On a small robot each drive wheel slides up and down on two fixed vertical posts, and this part joins the posts' upper ends to the chassis beam and closes off the springs round them. Taking the beam's outer face, the posts' top shoulders and the wheel's axis as datum, the posts stand 69 mm out and 47 mm to each side of the axis; each ends in a 9.85 mm pilot 2.5 mm high and an M8 stud that reaches 40 mm above the shoulder, and its spring is 36 mm across; the beam has three M5 threads 24 mm below the shoulders, one at the axis and one 16 mm to each side, and its flange overhangs 47 mm above the shoulders. Each spring pushes up with up to 200 N, and one post top presses towards the beam with 160 N. Build 400 a year.

Two jobs meet in this piece: it holds the post tops at their spacing, and it takes up the welded beam's error. A 5 mm S235 sheet, laser-cut and bent once to an L, does the first, and with shims behind its foot the second too.

The top leg has two reamed 10 mm holes, 94 mm apart, for the pilots. These decide where it sits. The foot, 41 mm high overall, has three 6.5 mm holes for M5 screws, so it can shift 0.75 mm each way along the beam and in height before it is tightened. Towards the posts the holes give no such play: with a foot made to lie right on the beam, a beam face 1 mm too near would keep the holes off the pilots, and one 1 mm too far would let the screws pull the post tops over. So the foot's outer face stands 68 mm from the posts' axes, 1 mm short of a true beam. Slotted steel shims, 0 to 2 mm in steps of 0.1 mm, fill the gap before the screws are tightened. M5 x 12 screws suit them all: behind 2 mm of shims and the 5 mm foot, 5 mm is left for the 5 mm beam.

The top leg is 132 mm long and reaches 89 mm out from the beam, which covers both spring ends with 1 to 2 mm to spare. Each spring surrounds its own post, so its 200 N go up into that post's nut and down the post again. They hardly bend the sheet. The 160 N push runs along the sheet and through the shims into the beam.

The 5 mm thickness holds the whole 2.5 mm pilot. Zinc plating protects it, since it is screwed on after the frame is painted.

The part in OpenSCAD (millimetres):

```openscad
/*
Spring bridge. Drawn on the robot's left side, with x forward, y out from the beam and z up from the floor.

The beam's outer face is y = 103, the posts' top shoulders are z = 230, and the wheel's axis is at x = 0.
*/

$fn = 96;

WEB_Y = 98;
WEB_T = 5;
WEB_OUT = WEB_Y + WEB_T;
SHIM_GAP = 1;  // from a true beam to the foot; shims of 0 to 2 take up the beam's error
FOOT_Y = WEB_OUT + SHIM_GAP;
CARRIER_Y = 172;
CARRIER_L = 132;
GUIDE_X = 47;
PILOT_HOLE = 10;
BRIDGE_Z = 230;
BRIDGE_T = 5;
BRIDGE_TIP = 192;
BRIDGE_FOOT = 194;
BRIDGE_BOLTS = [-16, 0, 16];
BRIDGE_BOLT_Z = 206;
LOOSE_5 = 6.5;  // between bent or welded pieces, and in plastics that grow with heat
BEND_R = BRIDGE_T;  // inside radius
TIP_R = 10;
eps = 0.01;

function arc(c, r, from, to, n = $fn / 4) =
    [for (i = [0:n]) let (a = from + (to - from) * i / n) c + r * [cos(a), sin(a)]];

// Section of the bent sheet, with y across and z up.
module section() {
    top = BRIDGE_Z + BRIDGE_T;
    outer_r = BEND_R + BRIDGE_T;
    c = [FOOT_Y + outer_r, top - outer_r];
    polygon(concat(
        [[BRIDGE_TIP, top]],
        arc(c, outer_r, 90, 180),
        [[FOOT_Y, BRIDGE_FOOT], [FOOT_Y + BRIDGE_T, BRIDGE_FOOT]],
        arc(c, BEND_R, 180, 90),
        [[BRIDGE_TIP, BRIDGE_Z]]
    ));
}

// Waste outside a rounded corner, with the arc's centre at the origin.
module corner_cut(r, h) {
    linear_extrude(h)
        difference() {
            square(r + eps);
            circle(r);
        }
}

difference() {
    rotate([90, 0, 90])
        linear_extrude(CARRIER_L, center = true)
            section();

    for (k = [0, 1])
        mirror([k, 0, 0])
            translate([CARRIER_L / 2 - TIP_R, BRIDGE_TIP - TIP_R, BRIDGE_Z - 1])
                corner_cut(TIP_R, BRIDGE_T + 2);

    for (k = [-1, 1])
        translate([k * GUIDE_X, CARRIER_Y, BRIDGE_Z - 1])
            cylinder(d = PILOT_HOLE, h = BRIDGE_T + 2);

    for (x = BRIDGE_BOLTS)
        translate([x, FOOT_Y - 1, BRIDGE_BOLT_Z])
            rotate([-90, 0, 0])
                cylinder(d = LOOSE_5, h = BRIDGE_T + 2);
}
```
